A hose sleeve with an optical fibre reaches a robot's welding head from behind. The fibre's plug must carry no pull, so an arm on the head's bracket has to hold the sleeve. It also carries the unit that pulls the filler wire. Positions are along the fibre and upward, from the bracket's lower screw.

- The bracket's flat side has M5 threads at (0, 0) and (0, 30), 12 mm deep. The bracket ends at 11 along the fibre.
- The sleeve's clip takes an M6 screw at (148, -26). Its foot lies 7 mm inside the plane of the bracket's side, on a spacer sleeve.
- The wire unit, 0.4 kg, has two M4 threads 24 mm apart, centred at (101, -13) on a line rising 15° rearward.
- The sleeve's 50 mm wide end passes 3 mm inside the plane of the bracket's side.
- The design pull is 100 N at the clip, in any direction.
- 300 are needed a year.

With the spacer under the clip, all the fixing points lie in one plane, and only 3 mm is free toward the sleeve. A flat plate therefore does the job without a bend. It is cut by laser from 5 mm aluminium 6061-T6, which keeps the weight on the wrist low.

A sideways pull is the worst case. The plate is about 36 mm high where it narrows, 113 mm from the clip. There the 100 N gives 11.3 N m on 36 x 5² / 6 = 150 mm³, or 75 MPa. A pull away from the sleeve loads the plate more at the bracket's screws, 148 mm from the clip, where the two holes leave 38.6 mm of its height. That is 14.8 N m on 38.6 x 5² / 6 = 161 mm³, or 92 MPa, a third of the alloy's yield strength of 276 MPa.

The outline follows the load. It is about 50 mm high at the bracket's two screws and narrows toward the clip, dropping with the line of the fixings. The outer corners are rounded so that they do not catch hoses.

Plain clearance holes take the screws: two for M5, two for M4 and one for M6. Black paint finishes it.

The model, in CadQuery:

```python
"""Sleeve stay, with x rearward along the fibre and y upward. The bracket's lower screw, from which the brief measures, lies at (87, -4)."""

import cadquery as cq

CLEAR = {3: 3.4, 4: 4.5, 5: 5.5, 6: 6.6, 8: 9, 10: 11, 16: 18}

BRACKET_FRONT = 76
BRACKET_BACK = 98
STAY_T = 5
STAY_SCREWS = [((BRACKET_FRONT + BRACKET_BACK) / 2, y) for y in (-4, 26)]
STAY_CLIP = (235, -30)
STAY = [(78, 34, 5), (78, -14, 5), (215, -39, 20), (245, -39, 8), (245, -19, 8), (122, 14, 20), (98, 34, 5)]
PULL_DRIVE_AT = (188, -17)
PULL_DRIVE_TILT = 15
PULL_DRIVE_HOLES = [(-12, 0), (12, 0)]


def bore(d, points, plane=cq.Workplane("XY")):
    """Cylinders through the stay's thickness."""
    return plane.pushPoints(points).circle(d / 2).extrude(STAY_T)


stay = cq.Workplane("XY").polyline([(x, y) for x, y, r in STAY]).close().extrude(STAY_T)
for x, y, r in STAY:
    stay = stay.edges(cq.selectors.NearestToPointSelector((x, y, STAY_T / 2))).fillet(r)

pull_drive = cq.Workplane("XY", origin=(*PULL_DRIVE_AT, 0)).transformed(rotate=(0, 0, PULL_DRIVE_TILT))

stay = (
    stay
    .cut(bore(CLEAR[5], STAY_SCREWS))
    .cut(bore(CLEAR[6], [STAY_CLIP]))
    .cut(bore(CLEAR[4], PULL_DRIVE_HOLES, pull_drive))
)

result = stay
```
